A stem lets a suitcase's caster swivel and float 14 mm upward by itself, so it must turn and slide freely in two PTFE-lined bushes of 8 mm bore, which lie from 75 to 84.5 mm and from 131.2 to 140.7 mm above the floor. With the caster down, the stem's foot stands in an 8 mm socket of the plastic fork, from 49 to 61 mm, above a web 4 mm thick that can be reached from below, and its top must keep the caster from dropping out. At the end of the float the wheel, 20 mm off the axis, may press with 70 N; the robot runs in dry rooms, and twenty stems are needed a year.

Sliding decides this part: it must be round, smooth and straight over both bushes. A length of free-cutting steel is faced and tapped, then ground to 7.98 mm, which leaves 0.02 mm in the bores. It is blackened against rust.

The stem is 92 mm long, from the socket's floor at 49 mm to 141 mm. That is 0.3 mm above the upper bush, so a washer screwed on top carries the hanging caster without pinching the bush.

Both ends are alike, tapped M5 for 13 mm. One screw goes up through the fork's web and the other holds the washer, and the stem can't be fitted the wrong way round.

The load bends it with 70 N x 20 mm = 1.4 N m. When the caster is up, the tapped end reaches the lower bush, and there the stress is about 33 MPa, far below yield. The 0.5 mm chamfers help it into the bushes.

The part in CadQuery (millimetres):

```python
"""Front stem. z = 0 is its foot, 49 mm above the floor when the caster is down."""

import math
import cadquery as cq


def tan(angle):
    return math.tan(math.radians(angle))


LEAD_IN = 0.5
SWIVEL_D = 7.98
FRONT_STEM_L = 92
FRONT_STEM_TAP = 13
FRONT_STEM_DRILL = 16


def turned(*points):
    """A piece turned about z from its (radius, z) outline."""
    return cq.Workplane("XZ").polyline(points).close().revolve(360, (0, 0), (0, 1))


def tapped_outline(d, core, threaded, drilled):
    """The (radius, depth) outline of a blind tapped hole, from its mouth to the drill's point."""
    return [(d / 2, 0), (d / 2, threaded), (core / 2, threaded), (core / 2, drilled), (0, drilled + core / 2 / tan(59))]


# Tapped M5 at both ends: for the fork, and for the washer that it hangs by
r = SWIVEL_D / 2
end = [*tapped_outline(5, 4.2, FRONT_STEM_TAP, FRONT_STEM_DRILL)[::-1], (r - LEAD_IN, 0), (r, LEAD_IN)]

result = turned(*end, *[(radius, FRONT_STEM_L - z) for radius, z in end[::-1]])
```
